The bracket aims a laser module and carries its switch. Datum: pivot axis at the base plate's top; x toward the module, y to the rear, z up.

- Pivot: M4 screw with a 12 mm washer, 1,000 N. Swing at least 5° each way, stopped before 12° by an 8.5 mm hole in the plate at x = −10.3.
- Module: 8.9 mm in diameter, live at 3 V, axis at x = 14.5. Front face centre at y = 2.2, z = 9.2; it rises 15° to the rear. Its 9.4 mm collar starts 15.5 mm behind that face and sets its depth. It must roll freely, with 0.15 mm of play at most.
- An M4 × 5 set screw, vertical at y = 12.4, locks it.
- Switch: body 12.8 × 6.6 × 5.5 mm, ears with 2.2 mm screws at 18 mm, knob on top sliding along x, pushed with 5 N.
- With the bracket set straight, stay above z = 2 beyond x = 10.
- 3,000 a year.

The module is live, so the bracket must insulate, and the clamp and aim need stiffness: it is moulded in PA6-GF30.

A foot 2.5 mm thick takes the washer between two gussets, which brace the wall against a push on the switch. A 5 mm peg below the foot has 1.75 mm of play in the plate's hole, so the swing stops at 9.7°.

The switch sits on a hollow tower with 2 mm walls, open below and behind for the mould and the leads. Two bosses with 1.85 mm pilot holes take its screws.

The module's block hangs beside the tower, from z = 3.5 up, and is cored out below to avoid thick plastic. Its bore is milled and reamed to 9 mm after moulding, because moulding draft would use up the permitted play. Moulded solid where the bore goes, the block would be about 13 mm thick beside 2 mm walls, and would sink and form voids. So the mould has a core pin along the module's axis, drawn out to the rear. It is 8 mm at the block's front and has 1° of draft, which leaves 0.3 to 0.5 mm a side to finish the bore to 9 mm. The thickest plastic left is about 6 mm, in the corner between the pin and the tower's top; a slight sink there is harmless, as the bore is finished afterwards and the switch's ears end short of it. A 9.6 mm counterbore forms the collar's step.

Only about 3 mm of plastic lies above the bore for the set screw's thread, so that screw is tightened to just 0.2 N m.

The part in FreeCAD (millimetres):

```python
"""Bracket. The origin is the middle of the foot of the wall's front face; the pivot axis is at x = 3, y = -8.2."""

import FreeCAD as App
import Part
from FreeCAD import Vector
from math import radians, tan

SET_D = 4
BRACKET_W, BRACKET_H, BRACKET_BACK = 24, 20, 11
FOOT_L, FOOT_T, FOOT_R = 15.5, 2.5, 3
GUSSET_T, GUSSET_L, GUSSET_H, GUSSET_LAND = 1.8, 7.7, 16.4, 0.3
PIVOT_X, PIVOT_Y, PEG_X, PEG_BORE = 3, -8.2, -7.3, 2
WALL, PIVOT_HOLE = 2, 4.2
PEG_D = 5
PEG_L = 2
BLOCK_END, BLOCK_Z, NOSE_Z, NOSE_R, SET_Y = 23.3, 3.5, 16.6, 1, 4.2
BEVEL_X, BEVEL_LOW, BEVEL_HIGH, BEVEL_R, POCKET_L = 20.8, 3.5, 6.2, 6, 13.5
BOSS_D, BOSS_L, PILOT_D, PILOT_L, CORING_H = 4.4, 8, 1.85, 6.7, 3
DRAFT = 1
SHUT_OFF = 3
EDGE_R = 0.3
ROOT_R = 0.5
SWITCH_Y = 6.4
EAR_PITCH = 18
TILT, MODULE_X, MODULE_Y, MODULE_Z, BLOCK_AT = 15, 17.5, -6, 9.2, 5.3
BORE_D = 9
CORE_D = 8  # the mould's core pin, at the block's front; the bore is finished from its hole
MODULE_L = 20
COLLAR_AT = 15.5
COLLAR_BORE = 9.6

UP, DOWN = Vector(0, 0, 1), Vector(0, 0, -1)


def lean(height, angle=DRAFT):
    """How far a face at that angle moves sideways over that height."""
    return height * tan(radians(angle))


TOP_BACK, BLOCK_BACK = [BRACKET_BACK - lean(z, SHUT_OFF) for z in (BRACKET_H, BLOCK_Z)]
BEAM = App.Placement(Vector(MODULE_X, MODULE_Y, MODULE_Z), App.Rotation(Vector(1, 0, 0), TILT - 90))
BEAM_DIR = BEAM.Rotation.multVec(UP)


def block_face(z):
    """The y of the side block's front face, which is square to the beam, at that height."""
    middle = BEAM.multVec(Vector(0, 0, BLOCK_AT))
    return middle.y - lean(z - middle.z, TILT)


def prism(corners, along):
    return Part.Face(Part.makePolygon(corners + corners[:1])).extrude(along)


def drafted_sides(*corners):
    """A long bar along Y with that outline in X and Z, which gives a part its drafted sides."""
    return prism([Vector(x, -2 * BRACKET_W, z) for x, z in corners], Vector(0, 4 * BRACKET_W, 0))


def side_profile(*corners):
    """A long bar along X with that outline in Y and Z."""
    return prism([Vector(-BRACKET_W, y, z) for y, z in corners], Vector(2 * BRACKET_W, 0, 0))


def along_x(edge):
    return abs(edge.tangentAt(edge.FirstParameter).x) > 0.999


def front_face(shape):
    return min(shape.Faces, key=lambda f: f.CenterOfMass.y)


def rounded_rectangle(centre, length, width, radius):
    """A level wire with that size and corner radius."""
    x, y = length / 2 - radius, width / 2 - radius
    arcs = [
        Part.makeCircle(radius, centre + Vector(dx, dy, 0), UP, start, start + 90)
        for dx, dy, start in ((x, y, 0), (-x, y, 90), (-x, -y, 180), (x, -y, 270))
    ]
    edges = []
    for arc, following in zip(arcs, arcs[1:] + arcs[:1]):
        edges += [arc, Part.makeLine(arc.Vertexes[-1].Point, following.Vertexes[0].Point)]
    return Part.Wire(edges)


def foot_and_tower():
    """The side under the block is drafted toward the core, the others toward the cavity."""
    half = BRACKET_W / 2
    stand = side_profile(
        (-FOOT_L, 0), (BRACKET_BACK, 0), (TOP_BACK, BRACKET_H), (lean(BRACKET_H), BRACKET_H), (lean(GUSSET_H), GUSSET_H),
        (-GUSSET_LAND, GUSSET_H), (-GUSSET_L, FOOT_T), (lean(FOOT_T) - FOOT_L, FOOT_T)
    )
    gusset_ends = [e for e in stand.Edges if along_x(e) and -GUSSET_L - 1 < e.CenterOfMass.y < 0]
    stand = stand.makeFillet(ROOT_R, gusset_ends).common(
        drafted_sides((-half, 0), (half - lean(BRACKET_H), 0), (half, BRACKET_H), (lean(BRACKET_H) - half, BRACKET_H))
    )
    stand = stand.makeFillet(FOOT_R, [e for e in front_face(stand).Edges if not along_x(e)])
    toe = max(front_face(stand).Edges, key=lambda e: e.CenterOfMass.z)
    top = max(stand.Faces, key=lambda f: f.CenterOfMass.z)
    top_left = min(top.Edges, key=lambda e: e.CenterOfMass.x)
    top_front = min(top.Edges, key=lambda e: e.CenterOfMass.y)
    stand = stand.makeFillet(EDGE_R, [toe, top_left, top_front])

    inside, front, back = half - GUSSET_T, lean(FOOT_T) - FOOT_L, lean(FOOT_T)
    height, spread = FOOT_T + BRACKET_H, lean(BRACKET_H)
    between_gussets = side_profile(
        (front, FOOT_T), (back, FOOT_T), (back + spread, height), (front - spread, height)
    ).common(
        drafted_sides((-inside, FOOT_T), (inside, FOOT_T), (inside + spread, height), (-inside - spread, height))
    )
    between_gussets = between_gussets.makeFillet(ROOT_R, between_gussets.Edges)
    return stand.cut(between_gussets)


def side_block():
    half, inner, outer, front = BRACKET_W / 2, BEVEL_X - MODULE_X, BLOCK_END - MODULE_X, block_face(BLOCK_Z)
    spread = lean(BRACKET_H - BLOCK_Z)
    block = side_profile(
        (front, BLOCK_Z), (BLOCK_BACK, BLOCK_Z), (TOP_BACK, BRACKET_H), (lean(BRACKET_H), BRACKET_H),
        (block_face(NOSE_Z), NOSE_Z)
    )
    nose = sorted([e for e in block.Edges if along_x(e)], key=lambda e: e.CenterOfMass.y)[:2]
    block = block.makeFillet(NOSE_R, nose).common(
        drafted_sides((half - spread, BLOCK_Z), (BLOCK_END, BLOCK_Z), (BLOCK_END - spread, BRACKET_H), (half, BRACKET_H))
    )
    # bevel along the beam
    bevel = prism(
        [Vector(outer, -BEVEL_LOW, 0), Vector(inner, -BEVEL_HIGH, 0), Vector(inner - NOSE_R, -2 * BEVEL_HIGH, 0),
         Vector(outer, -2 * BEVEL_HIGH, 0)],
        Vector(0, 0, MODULE_L),
    )
    bend = Vector(inner, -BEVEL_HIGH, MODULE_L / 2)
    bevel = bevel.makeFillet(BEVEL_R, [min(bevel.Edges, key=lambda e: (e.CenterOfMass - bend).Length)])
    bevel.Placement = BEAM
    block = block.cut(bevel)
    rims = App.BoundBox(
        BEVEL_X - NOSE_R, -FOOT_L, BLOCK_Z + NOSE_R, BLOCK_END, TOP_BACK - NOSE_R, 2 * BRACKET_H
    )
    block = block.makeFillet(ROOT_R, [e for e in block.Edges if rims.isInside(e.CenterOfMass)])
    # cored out from below
    length, width = 2 * (outer - WALL), BLOCK_BACK - front - 2 * WALL
    centre = Vector(MODULE_X, (front + BLOCK_BACK) / 2, BLOCK_Z)
    taper = lean(CORING_H)
    mouth = rounded_rectangle(centre, length, width, WALL / 2)
    end = rounded_rectangle(centre + Vector(0, 0, CORING_H), length - 2 * taper, width - 2 * taper, WALL / 2 - taper)
    coring = Part.makeLoft([mouth, end], True, True).cut(
        Part.makeCylinder(BORE_D / 2 + WALL, MODULE_L, BEAM.Base, BEAM_DIR)
    )
    # cored along the beam too, by a pin drawn out to the rear
    pin = Part.makeCone(CORE_D / 2 - lean(BLOCK_AT), CORE_D / 2 + lean(MODULE_L - BLOCK_AT), MODULE_L, BEAM.Base, BEAM_DIR)
    return block.cut(coring).cut(pin)


def tower_room():
    """The hollow under the switch, open below and behind."""
    roof = BRACKET_H - WALL
    half = BRACKET_W / 2 - WALL
    room = side_profile(
        (WALL, 0), (BRACKET_BACK, 0), (BRACKET_BACK - lean(roof, SHUT_OFF), roof), (WALL + lean(roof), roof)
    ).common(drafted_sides((-half, 0), (half, 0), (half - lean(roof), roof), (lean(roof) - half, roof)))
    return room.makeFillet(WALL / 2, [e for e in front_face(room).Edges if not along_x(e)])


def bracket_moulding():
    bracket = foot_and_tower().fuse(side_block()).cut(tower_room())
    # switch seat
    ears = [Vector(x, SWITCH_Y, BRACKET_H) for x in (-EAR_PITCH / 2, EAR_PITCH / 2)]
    for ear in ears:
        bracket = bracket.fuse(Part.makeCone(BOSS_D / 2, BOSS_D / 2 - lean(BOSS_L), BOSS_L, ear, DOWN))
    for ear in ears:
        bracket = bracket.cut(Part.makeCylinder(PILOT_D / 2, PILOT_L, ear, DOWN))
    pocket_front = WALL + lean(BRACKET_H - WALL)
    pocket = prism(
        [Vector(-POCKET_L / 2, pocket_front, BRACKET_H),
         Vector(lean(WALL) - POCKET_L / 2, pocket_front, BRACKET_H - WALL),
         Vector(POCKET_L / 2 - lean(WALL), pocket_front, BRACKET_H - WALL),
         Vector(POCKET_L / 2, pocket_front, BRACKET_H)],
        Vector(0, BRACKET_BACK, 0),
    )
    # pivot and stop peg
    peg = Part.makeCylinder(PEG_D / 2, PEG_L, Vector(PEG_X, PIVOT_Y, -PEG_L))
    pivot_hole = Part.makeCylinder(PIVOT_HOLE / 2, FOOT_T + PEG_L, Vector(PIVOT_X, PIVOT_Y, FOOT_T), DOWN)
    peg_bore = Part.makeCylinder(PEG_BORE / 2, FOOT_T + PEG_L, Vector(PEG_X, PIVOT_Y, FOOT_T), DOWN)
    return bracket.cut(pocket).fuse(peg).cut(pivot_hole).cut(peg_bore)


bore = Part.makeCylinder(BORE_D / 2, MODULE_L, BEAM.Base, BEAM_DIR)
collar = Part.makeCylinder(COLLAR_BORE / 2, MODULE_L - COLLAR_AT, BEAM.multVec(Vector(0, 0, COLLAR_AT)), BEAM_DIR)
set_hole = Part.makeCylinder(SET_D / 2, BORE_D, Vector(MODULE_X, SET_Y, BRACKET_H), DOWN)  # tapped M4

result = bracket_moulding().cut(bore).cut(collar).cut(set_hole).removeSplitter()
Part.show(result)
```
